The last wheel of a toy's gear train drives a vertical steel shaft. Heights are measured from a shoulder on that shaft.
- Shaft: 3.8 mm in diameter below the shoulder. Above it comes a knurled seat of 2.5 mm, 3 mm long, then 2 mm.
- The gear is pushed on from above and must turn with the shaft: 23 mN m lasting, 80 mN m at a stall.
- The gearbox floor has a bearing face 0.2 mm below the shoulder. The gear rests there when the shaft drops.
- Driver: 10 teeth, module 0.6, 20 degrees, profile shift +0.3, axis 15 mm away, teeth from 0 to 3.8 mm. The ratio is 4.
- The driver's axis also carries a wheel of 12.4 mm radius, from 3.8 mm up.
- It runs greased at 206 rpm; 100,000 a year are needed.

A ratio of four on a 10-tooth pinion makes this a 40-tooth wheel. With the pinion shifted by +0.3, this one takes -0.3 to stay on 15 mm centres. It is moulded in acetal, for low wear in grease.

The teeth are 2.6 mm wide and start 0.2 mm above the shoulder. Only a raised boss, 7 mm across, goes lower and can meet the floor's bearing face, so the teeth and web never rub. At a stall the rim carries 80/12 = 6.7 N.

The bore is 2.46 mm, a press fit on the 2.5 mm knurl, with a lead-in at the lower end where the shaft enters. The 5 mm hub stops at 3 mm, the full length of the seat. The neighbouring wheel sweeps past from 3.8 mm, only 2.6 mm from the shaft's centre, and would all but touch a taller hub. Inside the rim, the wheel is dished to a 1.3 mm web.

The part in build123d (millimetres):

```python
"""Output gear. From the face that stops on the drive shaft's shoulder."""

import math
from build123d import *

DRAFT = 1
PRESS_FIT = 0.04            # of a gear or wheel on its knurl
PLAN = Plane.XY
SPUR_MODULE = 0.6
PRESSURE_ANGLE = 20
SHIFT = 0.3
BACKLASH = 0.2              # share of the module
WHEEL_TEETH = 40
KNURL_D = 2.5
JOURNAL_D = 7
GEAR_FACE = 2.6
GEAR_WEB = 1.3
END_FLOAT = 0.2
OUTPUT_HUB = 3


def tan(degrees):
    return math.tan(math.radians(degrees))


def polar(radius, degrees):
    return radius * math.cos(math.radians(degrees)), radius * math.sin(math.radians(degrees))


def peg(plane, at, diameter, start, end, taper=DRAFT):
    """A round boss or hole on plane: diameter at start, narrowing by taper toward end."""
    base = Plane(plane.from_local_coords((*at, start)), x_dir=plane.x_dir, z_dir=plane.z_dir * (1 if end > start else -1))
    length = abs(end - start)
    if not taper:
        return Solid.make_cylinder(diameter / 2, length, base)
    return Solid.make_cone(diameter / 2, diameter / 2 - length * tan(taper), length, base)


def rod(plane, at, diameter, start, end):
    return peg(plane, at, diameter, start, end, 0)


def involute(angle):
    return math.tan(angle) - angle


def half_tooth(module, teeth, shift, radius):
    """Half the angle that a tooth spans at a radius, in degrees."""
    pitch, pressure = module * teeth / 2, math.radians(PRESSURE_ANGLE)
    thick = module * (math.pi / 2 + 2 * shift * math.tan(pressure) - BACKLASH / 2)
    return math.degrees(thick / (2 * pitch) + involute(pressure) - involute(math.acos(min(1, pitch * math.cos(pressure) / radius))))


def toothed(teeth, flank):
    """A wheel's outline from one flank: (radius, half angle) at the root, and at three places on the involute."""
    edges = []
    for k in range(teeth):
        at = lambda i, way, k=k: polar(flank[i][0], 360 * k / teeth + way * flank[i][1])
        for way in (-1, 1):
            edges += [Edge.make_line(at(0, way), at(1, way)), Edge.make_three_point_arc(at(1, way), at(2, way), at(3, way))]
        edges += [Edge.make_line(at(3, -1), at(3, 1)), Edge.make_line(at(0, 1), at(0, -1, k + 1))]
    return Face(Wire(edges))


def flank_of(module, teeth, shift):
    pitch = module * teeth / 2
    root, tip = pitch + module * (shift - 1.25), pitch + module * (shift + 1) - 0.05 * (shift > 0)
    start = max(pitch * math.cos(math.radians(PRESSURE_ANGLE)), root + 0.1)
    return [(r, half_tooth(module, teeth, shift, r)) for r in (root, start, (start + tip) / 2, tip)]


def spur(module, teeth, shift, start, end):
    return Solid.extrude(Pos(0, 0, start) * toothed(teeth, flank_of(module, teeth, shift)), (0, 0, end - start))


def spur_wheel(start):
    """A wheel of the spur stages, dished from above down to its web."""
    dish = peg(PLAN, (0, 0), SPUR_MODULE * (WHEEL_TEETH - 8), start + GEAR_WEB, start + GEAR_FACE + 0.2, -5)
    return spur(SPUR_MODULE, WHEEL_TEETH, -SHIFT, start, start + GEAR_FACE) - dish


def gear_bore(diameter, mouth, end):
    """A bore with a lead-in at the end by which its shaft enters."""
    way = 1 if end > mouth else -1
    return [rod(PLAN, (0, 0), diameter, mouth - way, end + way), peg(PLAN, (0, 0), diameter + 0.5, mouth - way * 0.01, mouth + way * 0.3, 45)]


with BuildPart() as gear:
    add(spur_wheel(END_FLOAT))
    add([peg(PLAN, (0, 0), 5, 1, OUTPUT_HUB), peg(PLAN, (0, 0), JOURNAL_D, 0.3, 0)])
    add(gear_bore(KNURL_D - PRESS_FIT, 0, OUTPUT_HUB), mode=Mode.SUBTRACT)

result = gear.part
```
